A benchtop instrument's cabinet has a wall of 1.5 mm powder-coated steel with an opening 235 mm wide on its left side, and we need the removable panel that closes it flush. Measure from the opening's front end and from the bench. Two posts stand right behind the wall, with M5 threads at 12 and 226 mm, each at heights 25 and 117. The wall starts 2 mm above the bench; at the top it must press 1 mm into a sponge strip whose underside is at 135.5. A connector plate, 122 x 90 mm, fits behind the panel with its centre at 152, 80. It has M3 clearance holes at ±56, ±30 and at 0, ±40 from that centre, and its connectors need a clear area of 100 x 68. An earth wire arrives at 194, 22 and takes an M4 stud. Hands touch the panel; 60 a year.

The panel has to look like part of the wall and come off with four screws, so it is a flat laser-cut sheet of the wall's own 1.5 mm DC01, powder coated. It lies on the posts exactly as the wall does.

It is 234.2 mm wide, which leaves 0.4 mm at each end; two coats of 0.07 mm bring that to about 0.26. Its height of 134.5 mm runs from 2 mm above the bench to 136.5, 1 mm into the sponge.

The window is 100 x 68 with R2 corners. Six 3 mm holes around it take pressed-in studs, so the connector plate is nutted from inside and no screw heads show around the window. A 4 mm hole takes the earth stud. All studs are pressed in before the powder, with their threads masked. Powder insulates, so the inner face must also be masked 12 mm across round the earth stud: its 10 mm lug and toothed washer need bare steel. The post holes are 5.5 mm. The outline, window and post holes have 0.2 mm broken edges on both faces, for hands and for the powder, which thins on a sharp edge.

The model, in FreeCAD:

```python
"""Side panel. x runs rearward from the cabinet's middle, 104 mm behind the opening's front end; y runs up from the bench, and z inward from the outer face."""

import FreeCAD as App
import Part
from FreeCAD import Vector

SIDES = (-1, 1)
DECK_TOP = 145
DECK_T = 9.5
DECK_Z = DECK_TOP - DECK_T
SHEET = 1.5
SHELL_Z = 2
SEAL_SQUEEZE = 1
SHELL_H = DECK_Z + SEAL_SQUEEZE - SHELL_Z
SEAM_FRONT, SEAM_REAR, SEAM_GAP = -104, 131, 0.4
FLOOR_Z = 3.5
FLOOR_T = 3
FLOOR_TOP = FLOOR_Z + FLOOR_T
POST_Y = (-92, 122)
POST_SIDE_HOLE = 18.5
WALL_SCREWS = [(y, z) for y in POST_Y for z in (FLOOR_TOP + POST_SIDE_HOLE, DECK_Z - POST_SIDE_HOLE)]
WINDOW_AT, WINDOW = (48, 80), (100, 68)
STUD_RIM = 6
PANEL_STUDS = [(WINDOW_AT[0] + s * (WINDOW[0] / 2 + STUD_RIM), WINDOW_AT[1] + t * 30) for s in SIDES for t in SIDES] + [
    (WINDOW_AT[0], WINDOW_AT[1] + t * (WINDOW[1] / 2 + STUD_RIM)) for t in SIDES]
SIDE_EARTH = (90, 22)
EARTH_STUD = 4
CLEARANCE = {1.6: 1.8, 2: 2.2, 2.5: 2.9, 3: 3.4, 4: 4.5, 5: 5.5}
EDGE_BREAK = 0.2  # on cut edges that a hand meets; sheet is brushed to it before it is coated


def drills(size, places):
    return [Part.makeCylinder(size / 2, SHEET, Vector(x, y, 0)) for x, y in places]


SIDE_PANEL_HOLES = {
    "studs": (3, PANEL_STUDS),
    "earth": (EARTH_STUD, [SIDE_EARTH]),
}

panel = Part.makeBox(SEAM_REAR - SEAM_FRONT - 2 * SEAM_GAP, SHELL_H, SHEET, Vector(SEAM_FRONT + SEAM_GAP, SHELL_Z, 0))
window = Part.makeBox(WINDOW[0], WINDOW[1], SHEET, Vector(WINDOW_AT[0] - WINDOW[0] / 2, WINDOW_AT[1] - WINDOW[1] / 2, 0))
window = window.makeFillet(2, [e for e in window.Edges if e.BoundBox.ZLength > SHEET / 2])
panel = panel.cut([window] + drills(CLEARANCE[5], WALL_SCREWS))
panel = panel.makeChamfer(EDGE_BREAK, [e for e in panel.Edges if e.BoundBox.ZLength < SHEET / 2])
for size, places in SIDE_PANEL_HOLES.values():
    panel = panel.cut(drills(size, places))

result = panel
Part.show(result)
```
